- Holds up the junction of the extraction hoses above a moving machine head.
- Datum: top face of the steel arm on which it stands, a 50 mm square tube.
- At 879 mm a welded stay lies on it and leads to the junction, 388 mm to the side.
- Junction and hoses weigh about 6 kg, centred about 850 mm up. At a buffer stop the head slows with 17 m/s2, in either direction.
- A guard of 1.9 mm sheet lies against its rear face, held by three M6 screws 227, 307 and 403 mm up. The inside can't be reached for nuts.
- Oak dust, constant vibration.
- Ten a year.

A stop puts 6 x 17 = about 100 N on the junction. At the foot that is 87 Nm of bending. The tube's own 6.9 kg adds 52 Nm, the 1.3 kg stay 19 Nm, and the junction's weight, 388 mm to the side, another 23 Nm: about 180 Nm at worst. The sideways offset also brings up to 40 Nm of twist. A closed tube takes both; a channel or flat bar would twist.

I use 50 x 50 x 6 mm hollow section, as wide as the arm below it. Its section modulus is about 13,000 mm3, so bending gives about 14 MPa, and the junction sways about 0.5 mm from bending and 0.3 mm more from twist.

The wall is chosen for the screws: 6 mm holds six turns of M6, and the guard is fixed from outside without nuts. The tube is sawn square at 879 mm, drilled in a jig and welded at both ends.

The part in FreeCAD (millimetres):

```python
"""Mast, lying along x with its middle at the origin: its foot is at x = -439.5, its rear face at z = -25."""

import FreeCAD as App
import Part
from FreeCAD import Vector

FRAME_TUBE = (50, 50, 6, 8)
SADDLE_EAR_Z = (46, 156)
GUARD_ARM_Z = sum(SADDLE_EAR_Z) / 2
MAST_SCREW_Z = (353, 433, 529)
MAST_TOP = 1005

MAST_FOOT = GUARD_ARM_Z + FRAME_TUBE[0] / 2
MAST_SCREWS = [Vector(z - (MAST_FOOT + MAST_TOP) / 2, 0, -FRAME_TUBE[1] / 2) for z in MAST_SCREW_Z]


def rounded_bar(length, width, height, radius):
    """A solid bar along x with rounded long edges."""
    bar = Part.makeBox(length, width, height, Vector(-length / 2, -width / 2, -height / 2))
    long_edges = [e for e in bar.Edges if abs(e.CenterOfMass.x) < 1e-6]
    return bar.makeFillet(radius, long_edges)


def hollow(tube, length):
    """A hollow section along x."""
    width, height, wall, radius = tube
    outside = rounded_bar(length, width, height, radius)
    inside = rounded_bar(length, width - 2 * wall, height - 2 * wall, radius - wall)
    return outside.cut(inside)


def drilled(shape, places, d, depth):
    return shape.cut([Part.makeCylinder(d / 2, depth, place) for place in places])


mast = hollow(FRAME_TUBE, MAST_TOP - MAST_FOOT)
mast = drilled(mast, MAST_SCREWS, 6, FRAME_TUBE[2])

result = mast
Part.show(result)
```
